- Ties the two landing hoops of a drone together, so the legs cannot spread.
- Datum: the bar's middle, on its axis.
- Legs: 25 mm tubes whose axes cross the bar's line 221 mm to each side. Each leg fills the last 16 mm before its axis.
- Clamps on the legs grip a 20 mm round bar. Each has a 4 mm cross bolt 185 mm from the datum, both bolts parallel.
- The front bar also carries two radars on saddles made for the same 20 mm, 36 mm to each side; about 0.4 kg in all.
- Worst load: 280 N along the bar, when the loaded aircraft lands on one skid.
- Stubble, mud, fertiliser.
- Two per aircraft: 800 a year.

With a round 20 mm seat at every neighbour, this is a length of standard tube. What remains to choose is the wall, the length and the alloy.

A 1.5 mm wall in 6061-T6 has 75 mm² left at the bolt hole, so 280 N pulls it at under 4 MPa. The bolt presses on the two walls at 280 / (2 x 4 x 1.5) = 23 MPa. The wall is set by stubble and handling more than by the pull.

I saw it to 402 mm. Each end then stops 20 mm short of the leg's axis, about 4 mm clear of the leg, and still leaves 16 mm of tube beyond the bolt.

The two 4.2 mm holes are drilled in one jig, because they set the distance between the hoops and must be parallel. Front and rear bars are the same part. It is anodised inside and out, since the ends are open to spray.

The model, in CadQuery:

```python
"""Crossbar."""

import cadquery as cq

AXIS_Z = 495
BEAM_H = 70
DECK_Z = AXIS_Z - BEAM_H / 2
FLOOR_T = 3
UNDER_Z = DECK_Z - FLOOR_T
LEG_TOP = (158, 169)
SKID_X = 300
SKID_Z = 20
SKID_Y = 412
LEG_HEAD = cq.Vector(*LEG_TOP, UNDER_Z)
LEG_KNEE = cq.Vector(SKID_X, SKID_Y, SKID_Z)
LEG_WAY = (LEG_KNEE - LEG_HEAD).normalized()
BAR_D, BAR_WALL, BAR_Z, BAR_GAP = 20, 1.5, 263, 20
TEE_AT = LEG_HEAD + LEG_WAY * ((BAR_Z - UNDER_Z) / LEG_WAY.z)
TEE_BOLT = 36
BOTH = (1, -1)

BAR_L = 2 * (TEE_AT.x - BAR_GAP)


crossbar_holes = (
    cq.Workplane("XY")
    .pushPoints([(s * (TEE_AT.x - TEE_BOLT), 0) for s in BOTH])
    .circle(4.2 / 2)
    .extrude(BAR_D, both=True)
)

bar = (
    cq.Workplane("YZ")
    .workplane(offset=-BAR_L / 2)
    .circle(BAR_D / 2)
    .circle(BAR_D / 2 - BAR_WALL)
    .extrude(BAR_L)
    .cut(crossbar_holes)
)

result = bar
```
